Pilots fix an action camera to the nose of their quadcopter and tilt it by hand. This part joins the camera's foot to the top plate.

- The foot has two fingers, 3 mm thick at 6.2 mm pitch, with ends of 7.5 mm radius. An M5 thumb screw passes through them crosswise.
- The thumb screw must tighten with one hand, with no loose nut.
- M3 cap screws with 5.5 mm heads come from above at x 66.5 and 82, y ±13.7, and at (59, 0), in mm from the frame's centre. The four outer screws are 10 mm long and need 6 mm of thread below the 2 mm plate.
- The plate's nose ends at x 86. A notch in its middle, 20 mm wide at the mouth and 14 mm at the root, runs back to x 79.5.
- The camera weighs up to 200 g, which is about 8 N in a hard climb.
- 300 a year, outdoors.

Three thin prongs, a nut pocket and a base in one piece suit powder printing in PA12, which needs no mould at 300 a year.

The base is 2 mm thick, because a 10 mm screw less 2 mm of plate and 6 mm of thread leaves just that. Its front follows the plate's nose.

The middle prong is 2.9 mm and the gaps are 3.3 mm, which together make the 6.2 mm pitch and give each finger 0.3 mm of play. The cross hole sits 14 mm up, so a 7.5 mm finger end clears the base by 4.5 mm.

The left prong is 5 mm thick and holds a thin M5 nut in a pocket 3 mm deep, with 2 mm of nylon left to clamp against. Three crush ribs keep the nut in when the thumb screw is out. The right prong is 4 mm. The outer prongs blend into the base at 3 mm radius at the rear. Strength with a full-weight camera is still to be tested.

The thumb screw goes in from the right, where its knob turns above two M3 heads. Their tops lie 9 mm below its axis, so a plain knob 16 mm across clears them by 1 mm, with no neck or spacer; one much over 18 mm strikes. The fingers alone need the hole only 10.5 mm up, but there a knob more than 11.5 mm across strikes the rear head before it clamps the camera. The higher hole lengthens the camera's lever on the base by 3.5 mm, which the strength test must cover.

CAD program (CadQuery, mm):

```python
"""Action camera mount."""

import math

import cadquery as cq

M3_PRINTED, M5_PRINTED = 3.5, 5.5
THIN_NUT_AF = 8
THIN_NUT_H = 2.5
TOP_NOSE = [(86, 17, 3.5), (86, 10, 2.5), (79.5, 7, 3)]
CAMERA_W = 20  # room for another camera under the plate; with the walls beside it, this sets the outer screws' y
INSERT_RIM_T = 1.2
CHEEK_T = 5
CHEEK_Y = CAMERA_W / 2 + INSERT_RIM_T + CHEEK_T / 2
CHEEK_TOP_X = (66.5, 82)
MOUNT_T, MOUNT_SCREW_X = 2, 59
MOUNT_REAR = [(54, 0, 5), (63.5, 19, 1.5)]
PRONG_X, PRONG_Z, PRONG_R, MOUNT_EDGE_R = 71, 14, 7.5, 0.6  # high enough for a 16 mm knob to clear the M3 heads
PRONG_MIDDLE, PRONG_GAP = 2.9, 3.3  # for 3 mm fingers at a pitch of 6.2
PRONG_LEFT, PRONG_RIGHT, PRONG_BLEND, MIDDLE_BLEND = 5, 4, 3, 1.5
NUT_POCKET_AF, NUT_POCKET_DEPTH = 8.1, 3  # the left prong holds the thumb screw's nut
NUT_RIB, NUT_RIB_R = 0.15, 0.6  # three crush ribs stand this far into the nut's flats
NUT_SEAT_Y = PRONG_MIDDLE / 2 + PRONG_GAP + PRONG_LEFT - NUT_POCKET_DEPTH


def both_sides(half):
    """The corners of a left half, followed by their mirror images."""
    return half + [(x, -y, radius) for x, y, radius in reversed(half) if y]


def pairs(places):
    return [(x, side * y) for x, y in places for side in (1, -1)]


def across_corners(across_flats):
    return across_flats / math.cos(math.radians(30))


CHEEK_TOP_SCREWS = pairs([(x, CHEEK_Y) for x in CHEEK_TOP_X])

inner_y = PRONG_MIDDLE / 2 + PRONG_GAP
prongs = ((0, PRONG_MIDDLE, MIDDLE_BLEND), (inner_y + PRONG_LEFT / 2, PRONG_LEFT, PRONG_BLEND), (-inner_y - PRONG_RIGHT / 2, PRONG_RIGHT, PRONG_BLEND))
seat = cq.Plane(origin=(PRONG_X, NUT_SEAT_Y, PRONG_Z), xDir=(1, 0, 0), normal=(0, 1, 0))

corners = both_sides(MOUNT_REAR + TOP_NOSE)
part = cq.Workplane("XY").polyline([(x, y) for x, y, _ in corners]).close().extrude(MOUNT_T)
for x, y, radius in corners:
    part = part.edges(cq.NearestToPointSelector((x, y, MOUNT_T / 2))).fillet(radius)
part = part.faces(">Z").edges().fillet(MOUNT_EDGE_R)

for y, thickness, blend in prongs:
    rear = PRONG_X - PRONG_R
    prong = (
        cq.Workplane("XZ", origin=(0, y, 0))
        .moveTo(rear - blend, 0)
        .lineTo(PRONG_X + PRONG_R, 0)
        .lineTo(PRONG_X + PRONG_R, PRONG_Z)
        .threePointArc((PRONG_X, PRONG_Z + PRONG_R), (rear, PRONG_Z))
        .lineTo(rear, MOUNT_T + blend)
        .threePointArc(  # blend into the base, at the rear
            (rear - blend + blend * math.sqrt(0.5), MOUNT_T + blend - blend * math.sqrt(0.5)),
            (rear - blend, MOUNT_T),
        )
        .close()
        .extrude(thickness / 2, both=True)
        .edges("not |Y")
        .filter(lambda edge: edge.Center().z > MOUNT_T)
        .fillet(MOUNT_EDGE_R)
    )
    part = part.union(prong)

bore = cq.Workplane("XZ", origin=(PRONG_X, 0, PRONG_Z)).circle(M5_PRINTED / 2).extrude(CAMERA_W, both=True)

# pocket for the M5 nut
ribs = (
    cq.Workplane(seat)
    .polarArray(THIN_NUT_AF / 2 - NUT_RIB + NUT_RIB_R, 90, 360, 3)
    .circle(NUT_RIB_R)
    .extrude(THIN_NUT_H)
)
pocket = cq.Workplane(seat).polygon(6, across_corners(NUT_POCKET_AF)).extrude(THIN_NUT_H).cut(ribs)

# its mouth widens as a lead-in
lead_in_h = NUT_POCKET_DEPTH - THIN_NUT_H
mouth_af = NUT_POCKET_AF + 2 * lead_in_h * math.tan(math.radians(30))
lead_in = (
    cq.Workplane(seat)
    .workplane(offset=THIN_NUT_H)
    .polygon(6, across_corners(NUT_POCKET_AF))
    .workplane(offset=lead_in_h)
    .polygon(6, across_corners(mouth_af))
    .loft()
)

screws = (
    cq.Workplane("XY")
    .pushPoints(CHEEK_TOP_SCREWS + [(MOUNT_SCREW_X, 0)])
    .circle(M3_PRINTED / 2)
    .extrude(MOUNT_T)
)

result = part.cut(bore).cut(pocket).cut(lead_in).cut(screws)
```
